The mast unit of a drilling rig weighs 3.4 t and is set on the machine by crane. One sling hooks into a ring on the mast's right side. Design the plate that joins this ring to the arm from the mast.

Measure from the arm's centre, first along the mast toward its top, then toward the drill rods.

- Arm: square tube, 100 × 100 × 8 mm, square to your plate, ending on its inner face.
- Ring: a weld-on block with a 56 × 76 mm foot, centred at (-140, 110) on the outer face. It holds the ring's bar with its centre 11.2 mm off that face.
- Stiffening flange: 100 mm wide, 9.5 mm thick, along the straight line from (250, -268) to (50, 50).

Allow for the whole 33 kN on this ring, in any direction in the plate's plane. Sixty a year, outdoors.

The ring stands 178 mm from the arm's centre, so the plate has to carry 33 × 0.178 = 5.9 kNm between them.

It is 12.7 mm S355, laser-cut in one piece; arm, ring block and flange are all welded to it. The outline wraps round the three of them. Between ring and arm it is about 290 mm wide: 5,900,000 / (12.7 × 290² / 6) = 33 MPa, even with the full moment taken there. The ring's bar pulls 11.2 + 6.35 = 17.6 mm from the plate's middle, though, and so also bends the plate flat. This is worst when the sling pulls along the line from ring to arm. Taken on only the 94 mm that the ring's foot spans across that line, it gives 33,000 × 17.6 / (94 × 12.7² / 6) = 230 MPa, and the pull itself adds 33,000 / (94 × 12.7) = 28 MPa. Against the 355 MPa of S355, these 258 MPa leave a factor of about 1.4 for jerks of the crane, so it must lift gently.

The edge from (250, -268) to (50, 50) is straight, so the flange is a plain strip. It stiffens only the part of the plate beyond the arm, not the part between ring and arm, so it is no help when the sling pulls out of plane. Square to the plate, 33 kN at 115 mm from the arm's wall would give 33,000 × 115 / (290 × 12.7² / 6) = 487 MPa, past yield: the sling must be rigged to pull in the plate's plane. The other outer corners are rounded by 20 to 60 mm, so that slings and hoses do not catch. A 60 mm hole lies at (-40, 200), well off the line from ring to arm.

CAD program (CadQuery, mm):

```python
"""Lifting plate. y runs along the mast toward its top, z toward the drill rods; the arm's centre is at y = 3440, z = -50.
The outer face, with the ring, is at x = 0, and the arm ends on the face at x = 12.7."""

import cadquery as cq

T13 = 12.7
LIFTING_EDGE = ((3690, -318), (3490, 0))
ROUNDED = ((3480, 190, 40), (3240, 290, 30), (3200, 130, 60), (3340, -160, 60), (3600, -318, 20))  # y, z, radius

corners = [*LIFTING_EDGE, *((y, z) for y, z, r in ROUNDED)]

result = (
    cq.Workplane("YZ")
    .polyline(corners).close()
    .moveTo(3400, 150).circle(60 / 2)
    .extrude(T13)
)

for y, z, r in ROUNDED:
    result = result.edges("|X").edges(cq.selectors.NearestToPointSelector((T13 / 2, y, z))).fillet(r)
```
